Outdoors on a transformer's cover, this insulator holds up a 240 V terminal whose overhead cable may pull 1,000 N sideways, at worst at the mouth of the cable clamp, 119 above the underside of the terminal's cap. From the cover's top, a 28 mm hole goes down through 6 mm of steel, and below it a 1.5 mm washer and a second insulator with a pocket 28 wide and 8 deep are drawn up by the same 12 mm brass stem; a gasket 44 outside and 27 inside, squeezed from 3 to 2.4, seals on the cover. The cap is a hexagon 46 across flats, with a 22.5 mm gasket and a 5 mm peg 15.5 off the axis, 3.5 proud, that must keep the cable from turning it; 500 a year are needed.

The side pull sets the shape, not the 240 V. Porcelain suits the weather and the steady clamping; it is turned from an extruded blank, glazed, fired and notched.

The weak point is the 36 mm core with its 14 mm bore, just above the base at 28. The cap sits at 118, so the lever is 118 + 119 - 28 = 209 mm, and 209 N m / 4,480 mm³ gives 47 MPa. That is high for porcelain and needs a pull test. The common quartz kind breaks at about 50 to 60 MPa, which would leave almost no margin against dropping a live cable. So the insulator is made of alumina porcelain, C 130 of IEC 60672, which stands 140 MPa even unglazed, three times the stress. The base is 60 across to resist tipping.

A step in the base traps the gasket. The 26 mm shank reaches 14 down, into the lower insulator's pocket but 1.5 short of its floor, so the clamping force goes through the cover.

The head widens to 48 to support the 46 mm cap, with a recess for its gasket and a notch for the peg. Two sheds of 56 throw off rain.

The model, in build123d:

```python
"""Small porcelain."""

from math import copysign, cos, radians, sin, tan
from build123d import *

DRILL_POINT = 140
JIG_POINT = 118
COVER_T = 6
SEAL_T = 2.4
MOUTH_D, FOOT_SEAT_D, SEAT_DEPTH = 26, 50, 2  # seats that trap the gaskets at both ends of a porcelain
PEG_R = 15.5
PEG_TURN = 120
PEG_NOTCH = (6.5, 4)
STEM_BORE = 14
SMALL_SHANK = 26
SMALL_PAST = 8
SMALL_BASE_D = 60
LV_H = 116
LV_SHEDS = (48, 78)
LV_SHED_D = 56
LV_CORE_D = 36  # for alumina porcelain C 130, IEC 60672: the cable's pull bends it with 47 MPa, too much for quartz porcelain
LV_HEAD_D = 48


def polar(r, angle, z=0):
    return Vector(r * cos(radians(angle)), r * sin(radians(angle)), z)


def half_section(points):
    """A section to revolve about Z, from corners (r, z) or (r, z, fillet radius)."""
    with BuildSketch(Plane.XZ) as section:
        with BuildLine():
            Polyline([p[:2] for p in points], close=True)
        make_face()
        for r, z, radius in (p for p in points if len(p) == 3):
            fillet(section.vertices().sort_by_distance((r, z, 0))[0], radius)
    return section.sketch


def turned(points):
    with BuildPart() as part:
        revolve(half_section(points), Axis.Z)
    return part.part


def drilled(d, mouth, floor, point=DRILL_POINT):
    """Corners of a blind hole, from its mouth to the drill's point."""
    return [(d / 2, mouth), (d / 2, floor), (0, floor + copysign(d / 2 / tan(radians(point / 2)), floor - mouth))]


def sheds(core_d, shed_d, heights, droop, rise):
    """Corners of weather sheds, from the lowest up; they droop, so that rain drips off their rims."""
    return [corner for z in heights for corner in ((core_d / 2, z, 3), (shed_d / 2, z - droop, 2), (shed_d / 2, z - droop + 7, 5), (core_d / 2, z + rise, 4))]


def mouth(neck_d, seat, bore=STEM_BORE):
    """Corners of a porcelain's top: the cap's gasket lies in the step, and the rim limits its squeeze."""
    return [(neck_d / 2, seat + SEAT_DEPTH, 1.5), (MOUTH_D / 2, seat + SEAT_DEPTH), (MOUTH_D / 2, seat), (bore / 2, seat)]


def small_foot():
    """Corners of a small porcelain's shank, which passes the cover, of the gasket's groove round it, and of its base."""
    return [(STEM_BORE / 2, -COVER_T - SMALL_PAST), (SMALL_SHANK / 2, -COVER_T - SMALL_PAST, 1), (SMALL_SHANK / 2, SEAL_T), (FOOT_SEAT_D / 2, SEAL_T), (FOOT_SEAT_D / 2, SEAL_T - SEAT_DEPTH),
            (SMALL_BASE_D / 2, SEAL_T - SEAT_DEPTH, 1.5), (SMALL_BASE_D / 2, 18, 5), (LV_CORE_D / 2, 28, 4)]


def small_porcelain_as_fired():
    return turned([*small_foot(), *sheds(LV_CORE_D, LV_SHED_D, LV_SHEDS, 3, 10), (LV_CORE_D / 2, LV_H - 18, 1.5), (LV_HEAD_D / 2, LV_H - 16, 3), *mouth(LV_HEAD_D, LV_H)])


porcelain = small_porcelain_as_fired()
seat = LV_H

d, depth = PEG_NOTCH
notch = turned([(0, 0), *drilled(d, 0, -depth, JIG_POINT)])
with BuildPart() as part:
    add(porcelain)
    with Locations(polar(PEG_R, PEG_TURN, seat + SEAT_DEPTH)):
        add(notch, mode=Mode.SUBTRACT)

result = part.part
```
